- A closed well in a robot's roof, below a clear dome; it holds the drive of a pan-tilt camera. Datum: roof surface and dome centre.
- The roof has a 159 mm hole. The well hangs in it by its rim, under a foam gasket from 158 to 176 mm diameter and inside a clamp ring of 177 mm bore.
- The drive's base plate is 140 mm across, with its underside 70 mm below the roof. It stands on three pillars, 55 mm long, with M4 screws from below on a 124 mm circle, the first at 30° from x. Each screw has a sealing ring under its head, which closes its hole in the floor.
- The pan motor reaches 108 mm below the roof.
- A cable gland at (0, -41) and a vent at (-45, 0), both M12, pass the floor.
- A fan inside blows warm air at the walls; this heat must reach the roof.
- IP65. 25 a year.

A round, watertight well with a rim is a natural job for spinning: one sheet, no seam, and only a mandrel for tooling. Aluminium 3003 spins well, and carries heat from the air inside to the rim and on to the roof.

The pillars put the floor's upper face 125 mm down, which leaves 17 mm below the motor for the gland and its lead. With 2 mm sheet the well is 127 mm deep. The bore is 146 mm, so the base plate goes in with 3 mm all round.

The rim is 176 mm across. It overlaps the roof's hole by 8.5 mm and fits inside the clamp ring. Bends of 4 mm inside radius suit the spinning, and the upper one still clears the hole. The floor has three 4.5 mm screw holes and two of 12.3 mm for gland and vent.

The part in CadQuery (millimetres):

```python
"""Camera housing."""

import cadquery as cq

PANEL_D = {"release": 22.3, "isolator": 22.3, "charge": 20.3, "vent": 12.3}
DOME_FLANGE = 176
CAN_D = 150
CAN_T = 2
CAN_R = 4
CAN_DEPTH = 127
PAN_PLATE_PCD = 124
CONTROLLER_Y = -41
FAN_X = -45
CLEAR = {2: 2.4, 3: 3.4, 4: 4.5, 5: 5.5, 6: 6.6, 8: 9}

CAN_FLOOR = CAN_T - CAN_DEPTH
CAN_FITTINGS = [(0, CONTROLLER_Y), (FAN_X, 0)]

# Centres of the two bends
RIM_X, RIM_Z = CAN_D / 2 + CAN_R, -CAN_R
BASE_X, BASE_Z = CAN_D / 2 - CAN_T - CAN_R, CAN_FLOOR + CAN_R

can = (
    cq.Workplane("XZ")
    .moveTo(DOME_FLANGE / 2, CAN_T)
    .lineTo(RIM_X, CAN_T)
    .tangentArcPoint((CAN_D / 2 - CAN_T, RIM_Z), relative=False)
    .lineTo(CAN_D / 2 - CAN_T, BASE_Z)
    .tangentArcPoint((BASE_X, CAN_FLOOR), relative=False)
    .lineTo(0, CAN_FLOOR)
    .lineTo(0, -CAN_DEPTH)
    .lineTo(BASE_X, -CAN_DEPTH)
    .tangentArcPoint((CAN_D / 2, BASE_Z), relative=False)
    .lineTo(CAN_D / 2, RIM_Z)
    .tangentArcPoint((RIM_X, 0), relative=False)
    .lineTo(DOME_FLANGE / 2, 0)
    .close()
    .revolve(360, (0, 0), (0, 1))
)

floor = cq.Workplane("XY", origin=(0, 0, CAN_FLOOR))
pan_plate_screws = floor.polarArray(PAN_PLATE_PCD / 2, 30, 360, 3).circle(CLEAR[4] / 2).extrude(-CAN_T)
fittings = floor.pushPoints(CAN_FITTINGS).circle(PANEL_D["vent"] / 2).extrude(-CAN_T)

result = can.cut(pan_plate_screws).cut(fittings)
```
